Two pump diaphragms work as a pair through this shaft. Datum: its middle, at mid-stroke.

It slides ±23 mm, up to 200 cycles a minute, in two 22 mm bronze bushes at 27.5 to 47.5 mm each side. Rubber rod seals sit just outside them, up to 53.5 mm, and have to pass over one end of the shaft at assembly. At ±99 mm each end butts against a diaphragm plate, which an M12 stud pulls tight at 40 Nm; the stud reaches 20 mm into the shaft. The fitter needs to hold the shaft while he does it. A rubber bumper, 4 mm thick, is stretched onto each end, at 95 to 99 mm.

Suction loads it with 2.4 kN in tension. A stuck valve in a dry pump could bring 20 kN. It runs in dry air with grease from assembly, but a torn diaphragm lets acid or waste water reach it. 5,000 a year.

A torn diaphragm wets the shaft, so it is stainless; 303 turns and taps easily, though strong acid will still pit it. It is bar, 198 mm long, faced and tapped at both ends, then ground centreless to 21.95 mm for the bushes and seals.

Each end has M12 thread 27 mm deep, more than the 20 mm that the stud needs. Two flats at one end, 19 mm apart and 12 mm long, take a spanner up to 8 mm thick, as the bumper covers the last 4 mm. They begin 87 mm from the middle, so at full travel they come to 64 mm and never touch a seal that ends at 53.5.

The weakest section is through flats and thread, about 243 mm². Suction gives 10 MPa there, and the 20 kN fault 82 MPa, both modest for this steel. The stud is the weaker member in that fault. A slim chamfer, 0.8 mm over a length of 2 mm, leads the plain end through the seal lips. That end must go in first, since the square shoulders of the flats would cut the lips.

The part in CadQuery (millimetres):

```python
"""Shaft."""

from math import radians, tan
import cadquery as cq

SPLIT_X = 105
SPIGOT_H = 4
PLATE_HUB = 10
SHAFT_D, SHAFT_FLATS, FLAT_L, PLAY = 22, 19, 12, 0.05
DIAPHRAGM_X = SPLIT_X + SPIGOT_H
SHAFT_X = DIAPHRAGM_X - PLATE_HUB
SHAFT_TAP = (12, 10.2, 27, 31)


def revolved(*points):
    """A round body about Z from its half section."""
    return cq.Workplane("XZ").polyline(points).close().revolve(360, (0, 0, 0), (0, 1, 0))


def tapped(thread, drill, thread_depth, depth):
    """A blind hole down from z = 0, with the drill's point."""
    return revolved(
        (0, 0),
        (thread / 2, 0),
        (thread / 2, -thread_depth),
        (drill / 2, -thread_depth),
        (drill / 2, -depth),
        (0, -depth - drill / 2 * tan(radians(20))),
    )


r = (SHAFT_D - PLAY) / 2
flats = (
    cq.Workplane("XY", origin=(0, 0, SHAFT_X))
    .rarray(1, SHAFT_FLATS + 10, 1, 2)
    .rect(SHAFT_D, 10)
    .extrude(-FLAT_L)
)
shaft = (
    revolved((0, 0), (r, 0), (r, SHAFT_X - 2), (r - 0.8, SHAFT_X), (0, SHAFT_X))
    .cut(tapped(*SHAFT_TAP).translate((0, 0, SHAFT_X)))
    .mirror("XY", union=True)
    .cut(flats)
)

result = shaft
```
